Behind the left head's motor box, something must hold the end of a cable chain, a junction board and a loom tie. Datum: middle of the box's rear face, 5 mm above the chain's lower run; distances go outboard, rearward and up.

- The box has two M4 studs, 14 mm either side, 54 up.
- The chain's end link, 40 mm wide, lies at height 65, centred 24 rearward; its M3 screws are 9 inboard, 15 and 33 rearward.
- The board, 54 x 48 mm, has M3 holes at 4 inboard (10 and 44 rearward) and 25.5 outboard (10 rearward). Motor leads reach it from the front.
- The board's cover takes two M3 screws at height 65, 15 either side, 50 rearward.
- The loom is tied 70 outboard and 7 in front of the datum, at height 0.
- At the end of travel the chain's bend, inside radius 35, curves round a point 59.5 outboard, 30 up.

Pull: about 10 N. 300 a year.

Three light things at two heights suit one bent sheet. I use 2 mm DC01, laser cut, bent into a channel open to the rear, then tumbled and powder coated. Steel lets me press in clinch nuts and standoffs, so no loose nuts are needed behind the sheet.

The channel is 84 mm wide, narrowing to 44 mm at the top, 65 mm high and 58 mm deep. Its top carries the chain and the cover's screws, its floor the board, and its web hangs on the studs. A 56 x 32 mm window in the web lets the motor's leads through. Two holes in the top let a key reach two of the board's screws.

The loom's tie sits on an arm cut from the floor. A straight arm would have to reach 79 mm outboard, and at that height the chain's bend comes in to 77.5 mm. So the arm stops at 69 mm inside the bend, then cranks forward, and its end passes 4 mm in front of the chain.

The model, in CadQuery:

```python
"""Chain bracket left. Channel behind the motor box: the chain ends on its top, the head board stands on its floor, and an arm holds the spindle's loom."""

import cadquery as cq

SIDES = {"left": -1, "right": 1}
CLEAR = {3: 3.4, 4: 4.5, 5: 5.5, 6: 6.6, 8: 9.0}
CLINCH_HOLE = 4.2
BEAM_Z = 519
BEAM_H = 92
CHAIN_R = 45
CHAIN_Y = 580
CHAIN_END_L = 22
CHAIN_MOVING = 2
CHAIN_SCREWS = [(-11, -9), (-11, 9)]
Z_MID = 524
Z_SEAT_Y = 449
Z_BED = (-112, 149)
Z_BED_D = 41
Z_END_T = 8
BOX_D = 66
BOX_T = 2
BOX_STUDS = [(x, -37) for x in (-14, 14)]
BRACKET_W, BRACKET_D, BRACKET_Z = 84, 58, 590
LOOM_TIE, LOOM_WAY = (70, -7), (0.34, -0.94)
BOARD_COVER_SCREWS = [(-15, -8), (15, -8)]
HEAD_BOARD_AT = (3, 27)
HEAD_BOARD_HOLES = [(-7, -17), (-7, 17), (22.5, 17)]

BOX_Z = Z_MID + Z_BED[1] + Z_END_T
CHAIN_Z = BEAM_Z + BEAM_H / 2
BRACKET_H = CHAIN_Z + 2 * CHAIN_R - BRACKET_Z
BRACKET_Y = Z_SEAT_Y + Z_BED_D + BOX_D
s = SIDES["left"]

(u, v), (board_x, board_y), half = LOOM_TIE, HEAD_BOARD_AT, BRACKET_W / 2
posts = [(board_x + x, board_y + s * y) for x, y in HEAD_BOARD_HOLES]

floor = cq.Workplane("XY")
top = cq.Workplane("XY", origin=(0, 0, BRACKET_H - BOX_T))
back = cq.Workplane("XZ")

# folded channel, open to +Y
inside = (
    cq.Workplane("XY", origin=(0, BOX_T, BOX_T))
    .box(BRACKET_W, BRACKET_D, BRACKET_H - 2 * BOX_T, centered=(True, False, False))
    .edges("|X and <Y")
    .fillet(BOX_T)
)
bracket = (
    cq.Workplane("XY")
    .box(BRACKET_W, BRACKET_D, BRACKET_H, centered=(True, False, False))
    .edges("|X and <Y")
    .fillet(2 * BOX_T)
    .cut(inside)
)

# window in the back
bracket = bracket.cut(
    back.center(0, 26).rect(BRACKET_W - 28, 32).extrude(-BOX_T).edges("|Y").fillet(5)
)

# the top is only as wide as the chain's end
for k in (-1, 1):
    bracket = bracket.cut(
        back.center(k * (CHAIN_END_L + BRACKET_W) / 2, (50 + BRACKET_H + 10) / 2)
        .rect(BRACKET_W - CHAIN_END_L, BRACKET_H + 10 - 50)
        .extrude(-BRACKET_D)
        .edges("|Y")
        .fillet(3)
    )

# cranked, so that the chain's bend clears it at home
arm = (
    cq.Workplane("XY")
    .polyline([(half, 10), (u - 9, 10), (u - 9, v - 8), (u + 9, v - 8),
               (u + 9, v + 7), (u - 1, v + 7), (u - 1, 24), (half, 24)])
    .close()
    .extrude(BOX_T)
    .edges("(|Z) and (not <X) and (not >Y)")
    .fillet(2)
    .edges("(|Z) and (not <X) and (>Y)")
    .fillet(4)
)
bracket = bracket.union(arm)

loom_holes = [(u - k * LOOM_WAY[1], v + k * LOOM_WAY[0]) for k in (-5, 5)]  # for the cable tie
stud_holes = [(x, BOX_Z + z - BRACKET_Z) for x, z in BOX_STUDS]
top_holes = [(CHAIN_MOVING + x, CHAIN_Y - BRACKET_Y + y) for x, y in CHAIN_SCREWS]
top_holes += [(x, BRACKET_D + y) for x, y in BOARD_COVER_SCREWS]

bracket = (
    bracket
    .cut(floor.pushPoints(loom_holes).circle(CLEAR[4] / 2).extrude(BOX_T))
    .cut(back.pushPoints(stud_holes).circle(CLEAR[4] / 2).extrude(-BOX_T))
    .cut(top.pushPoints(top_holes).circle(CLINCH_HOLE / 2).extrude(BOX_T))
    .cut(floor.pushPoints(posts).circle(CLINCH_HOLE / 2).extrude(BOX_T))
    .cut(top.pushPoints(posts[:2]).circle(CLEAR[4] / 2).extrude(BOX_T))  # for the key on the board's screws
)

result = bracket.mirror("YZ")
```
